A servo motor's pinion drives this gear, the first reduction in a tow tractor's gearbox. Positions run from the shoulder of the gear's own shaft.

- Pinion: module 1.5, 25 teeth, 20 degrees, no profile shift, from 1 to 24.5 mm. Centre distance 104.25 mm.
- Ratio 4.56, with up to 44 N m on this shaft at about 660 rpm.
- Shaft seat 22.04 mm in diameter, with a key 6 × 6 × 14. A bearing's inner ring, about 27 mm across, begins at 16 mm.
- A parallel axle lies 104 mm away. On it a gear of 89.4 mm tip radius ends 2 mm before the shoulder. A spacer follows, of 21 mm radius up to 0.5 mm and 15.25 mm beyond.
- The gear turns in a room of 90 mm radius, between the case's floor at 0 and its cover at 16 mm. Round the shaft the floor is open to 24 mm radius.
- Oil bath. 120 gears a year.

The ratio fixes 25 × 4.56 = 114 teeth. In module 1.5 the tips reach 87 mm radius, which passes the spacer on the next axle with 1.75 mm to spare.

Sideways the space is tight, so the teeth run from 2 to 14 mm. A hub 40 mm across fills the first 2 mm and keeps them clear of the neighbouring gear and the spacer's collar. A 31 mm boss fills the last 2 mm. It closes round the keyway, and its inner part meets the bearing's inner ring. The 12 mm of teeth lie wholly within the pinion's width.

The tooth force is 44/0.0855 = 515 N, about 65 MPa at the root. Wear decides the steel: 16MnCr5, hobbed and broached soft, then case-hardened. Grinding the bore to 22 mm afterwards restores its size and gives a 0.04 mm press on the shaft, beside the key.

The part in CadQuery (millimetres):

```python
"""Counter gear. Z runs along its shaft, whose shoulder lies at z = 96."""

import math
import cadquery as cq


def sin(degrees):
    return math.sin(math.radians(degrees))


def cos(degrees):
    return math.cos(math.radians(degrees))


def tan(degrees):
    return math.tan(math.radians(degrees))


KEYS = {5: (5, 3, 2.3), 6: (6, 3.5, 2.8), 10: (8, 5, 3.3)}  # DIN 6885 by width: height, depth in the shaft, depth in the hub
BACKLASH = 0.08  # off each gear's teeth
COUNTER_GEAR = (1.5, 114, 0)  # module, teeth, shift
HIGH_FLOOR = 96
CASE_OUT = 112
COUNTER_SEAT = 22
COUNTER_KEY = 6  # width


def tip_diameter(gear):
    module, teeth, shift = gear
    return module * (teeth + 2 + 2 * shift)


def gear_outline(gear):
    """Involute teeth of 20 degrees with the root that a hob leaves, one tooth on +X."""
    module, teeth, shift = gear
    pitch, tip, root = module * teeth / 2, tip_diameter(gear) / 2, module * (teeth / 2 - 1.25 + shift)
    thick = module * (math.pi / 2 + 2 * shift * tan(20)) - BACKLASH

    def half_angle(r):
        slope = math.acos(min(1, pitch * cos(20) / r))
        return math.degrees(thick / 2 / pitch + tan(20) - math.radians(20) - math.tan(slope) + slope)

    def at(r, angle):
        return cq.Vector(r * cos(angle), r * sin(angle), 0)

    foot = math.hypot(root, (pitch - root) / tan(20))  # where the involute begins
    toe = math.degrees((thick / 2 + (pitch - root) * tan(20)) / pitch)  # where the root circle begins
    fillet_ = [(math.hypot(root, s), toe + math.degrees(s / pitch - math.atan(s / root))) for s in ((pitch - root) / tan(20) * k / 3 for k in range(3))]
    flank = [(r, half_angle(r)) for r in (foot + (tip - foot) * k / 4 for k in range(5))]
    edges = []
    for k in range(teeth):
        mid, step = 360 * k / teeth, 360 / teeth
        edges += [cq.Edge.makeSpline([at(r, mid - a) for r, a in fillet_ + flank[:1]]),
                  cq.Edge.makeSpline([at(r, mid - a) for r, a in flank]),
                  cq.Edge.makeLine(at(tip, mid - flank[-1][1]), at(tip, mid + flank[-1][1])),
                  cq.Edge.makeSpline([at(r, mid + a) for r, a in flank[::-1]]),
                  cq.Edge.makeSpline([at(r, mid + a) for r, a in flank[:1] + fillet_[::-1]]),
                  cq.Edge.makeLine(at(root, mid + toe), at(root, mid + step - toe))]
    return cq.Wire.assembleEdges(edges)


def keyway(bore, width, length):
    """A hub's keyway on +X."""
    return cq.Workplane("XY").box(bore / 2 + KEYS[width][2], width, length, centered=(False, True, False))


teeth = (
    cq.Workplane("XY")
    .add(gear_outline(COUNTER_GEAR))
    .toPending()
    .extrude(CASE_OUT - HIGH_FLOOR - 4)
    .translate((0, 0, HIGH_FLOOR + 2))
)
shoulder = cq.Workplane("XY", origin=(0, 0, HIGH_FLOOR)).circle(40 / 2).extrude(2)
collar = cq.Workplane("XY", origin=(0, 0, CASE_OUT - 2)).circle(31 / 2).extrude(2)
bore = cq.Workplane("XY", origin=(0, 0, HIGH_FLOOR)).circle(COUNTER_SEAT / 2).extrude(CASE_OUT - HIGH_FLOOR)

result = (
    teeth.union(shoulder)
    .union(collar)
    .cut(bore)
    .edges("%CIRCLE")
    .edges(cq.selectors.RadiusNthSelector(0))
    .chamfer(0.5)
    .cut(keyway(COUNTER_SEAT, COUNTER_KEY, CASE_OUT - HIGH_FLOOR).translate((0, 0, HIGH_FLOOR)))
)
```
